In a model-car servo this pinion drives the output wheel, which has 27 teeth of module 1 with a profile shift of −0.4, on 19 mm centres. From the thrust washer that the pinion runs against, the output wheel reaches to 6.4 mm. Behind it, on the pinion's own axis, comes a steel wheel 5.5 mm thick with an 8 mm bore, which brings in the torque and must clear the output wheel. Both are carried by a 5 mm sintered bush, 12 mm long, which turns with them on a fixed 3 mm pin at up to 111 rpm. The teeth carry 167 N at stall in grease; 50 pinions are needed a year.

The centres set the teeth: 2 × 19 − 27 = 11 at module 1. A shift of +0.4 cancels the wheel's and avoids undercut.

Each of the 11 teeth meets the load 2.45 times as often as a tooth of the output wheel. I make it of 16MnCr5, hobbed soft and then case-hardened. Hardening distorts the bore, so that is ground afterwards to take the bush.

A hob can't run out against a wheel of larger diameter. The pinion is therefore made alone, with a spigot 5.5 mm long that is pressed into the wheel. The spigot is turned to 8 mm and its knurl stands 0.06 mm over that, so the crests bite and carry the torque. At 8.06 mm it lies below the tooth roots at 9.3 mm, and the hob passes over it.

The 6.8 mm face sets the wheel 0.4 mm clear of the output wheel. Between bush and tooth root 2.15 mm of steel is left.

The part in CadQuery (millimetres):

```python
"""Final pinion. Hardened pinion with a bore for a bush and a knurled spigot for its wheel."""

from math import acos, cos, pi, radians, sin, tan
import cadquery as cq

EDGE_BREAK = 0.3
PRESSURE_ANGLE, SHIFT = 20, 0.4
PINION_BACKLASH = 0.02  # off each tooth; with the play on the pins, 0.7 degrees at the horn
THIRD_WHEEL_FACE = 5.5
MODULE, TEETH, FACE = 1, 11, 6.8
GEAR_BREAK = 0.2
BUSH_D = 5
FINAL_SEAT_D = 8
KNURL_RISE = 0.06

TIP_D = MODULE * (TEETH + 2 + 2 * SHIFT)
ROOT_D = TIP_D - 4.5 * MODULE


def tooth_gaps():
    """All the gaps of the involute gear; a tooth stands on +X."""
    alpha = radians(PRESSURE_ANGLE)
    base, root, out = MODULE * TEETH / 2 * cos(alpha), ROOT_D / 2, TIP_D / 2 + 0.1 * MODULE
    at_base = (pi / 2 - 2 * SHIFT * tan(alpha) + PINION_BACKLASH / MODULE) / TEETH - (tan(alpha) - alpha)

    def flank(r, side):
        roll = acos(min(base / r, 1))
        angle = at_base + tan(roll) - roll
        return r * cos(angle), side * r * sin(angle)

    radii = [base + (out - base) * (k / 5) ** 1.5 for k in range(6)]
    gap = (
        cq.Workplane("XY")
        .moveTo(*flank(root, -1))
        .lineTo(*flank(base, -1))
        .spline([flank(r, -1) for r in radii[1:]], includeCurrent=True)
        .threePointArc((out, 0), flank(out, 1))
        .spline([flank(r, 1) for r in radii[-2::-1]], includeCurrent=True)
        .lineTo(*flank(root, 1))
        .threePointArc((root, 0), flank(root, -1))
        .close()
        .extrude(FACE)
        .val()
    )
    return (
        cq.Workplane("XY")
        .polarArray(0, 180 / TEETH, 360, TEETH)
        .eachpoint(lambda loc: gap.moved(loc))
    )


def pinion_section():
    """A lathe section as (radius, z) corners."""
    r, b, s, t, c, w = TIP_D / 2, BUSH_D / 2, (FINAL_SEAT_D + KNURL_RISE) / 2, GEAR_BREAK, EDGE_BREAK, FACE
    end = w + THIRD_WHEEL_FACE
    return [
        (b + c, 0), (r - t, 0), (r, t), (r, w - t), (r - t, w), (s, w),
        (s, end - c), (s - c, end), (b + c, end), (b, end - c), (b, c),
    ]


result = (
    cq.Workplane("XZ")
    .polyline(pinion_section())
    .close()
    .revolve(360, (0, 0, 0), (0, 1, 0))
    .cut(tooth_gaps())
)
```
